This seal closes the joint between a steam cylinder's end face and its cover, at the top and the bottom of a 32 mm bore, so 60 a year are wanted. From the bore's axis: the bore's mouth is 33 mm across at the top, the top cover's spigot 32.95 mm, and both covers 49 mm; eight M2 bolts stand on a 44 mm circle, the first 22.5 degrees from the middle of a steam notch, which is 9 mm wide and runs out from the bore to 20 mm from the axis. When tight, each cover must stand 0.4 mm off the block, as this sets the piston's end clearance. The joint sees oily steam at up to 152 °C and a proof test at 8 bar.

Oil and steam together point to FKM sheet, in a peroxide-cured grade made for steam: EPDM would swell in the oil, and steam at 152 °C attacks ordinary FKM. The ring is cut from 0.4 mm sheet, as thick as the gap wanted. Sheet of 0.5 mm would have to be squeezed by a fifth, but rubber keeps its volume, and friction on both faces holds a ring 7.9 mm wide: at a shear modulus of about 2 MPa, that squeeze takes 2 × (7.9 / 0.5)² × 0.2 = 100 MPa, or about 100 kN on 990 mm², where eight M2 bolts give some 4 kN. The cover would stand nearly 0.5 mm off. The bolts thin the 0.4 mm sheet by only about 1%; they still press it at some 4 MPa, and at about 3.3 MPa when the proof test's 0.8 MPa lifts the cover with 0.7 kN.

The outline follows the 49 mm cover. The opening is 33.2 mm, so it clears the top spigot by about 0.1 mm all round and no rubber hangs into the bore. I don't cut the notch out: the ring roofs it, and 4 mm of rubber still lies beyond its outer end.

The bolt holes are 2.2 mm. Each leaves 4.3 mm of land towards the bore and about 3 mm towards the notch's corner. With the bolts evenly spaced, the same piece fits both ends. It is water-jet cut flat, in one pass, with no tool to make.

CAD program (FreeCAD, mm):

```python
"""Cover gasket of the low-pressure (LP) cylinder, the same at the top and the bottom."""

import math

import FreeCAD as App
import Part
from FreeCAD import Vector

COUNTERBORE = 0.5
JOINT = 0.4
UNSQUEEZED = 1  # the sheet is as thick as the joint, as the bolts can't squeeze so wide a ring

# LP stage
BORE = 32
COVER = 49
TOP_BOLTS = (8, 22.5)  # count, first angle

count, first = TOP_BOLTS
thickness = JOINT * UNSQUEEZED

holes = [Part.makeCylinder(BORE / 2 + COUNTERBORE + 0.1, thickness)]
for i in range(count):
    angle = math.radians(first + i * 360 / count)
    radius = COVER / 2 - 2.5
    center = Vector(radius * math.cos(angle), radius * math.sin(angle), 0)
    holes.append(Part.makeCylinder(1.1, thickness, center))

result = Part.makeCylinder(COVER / 2, thickness).cut(holes)
Part.show(result)
```
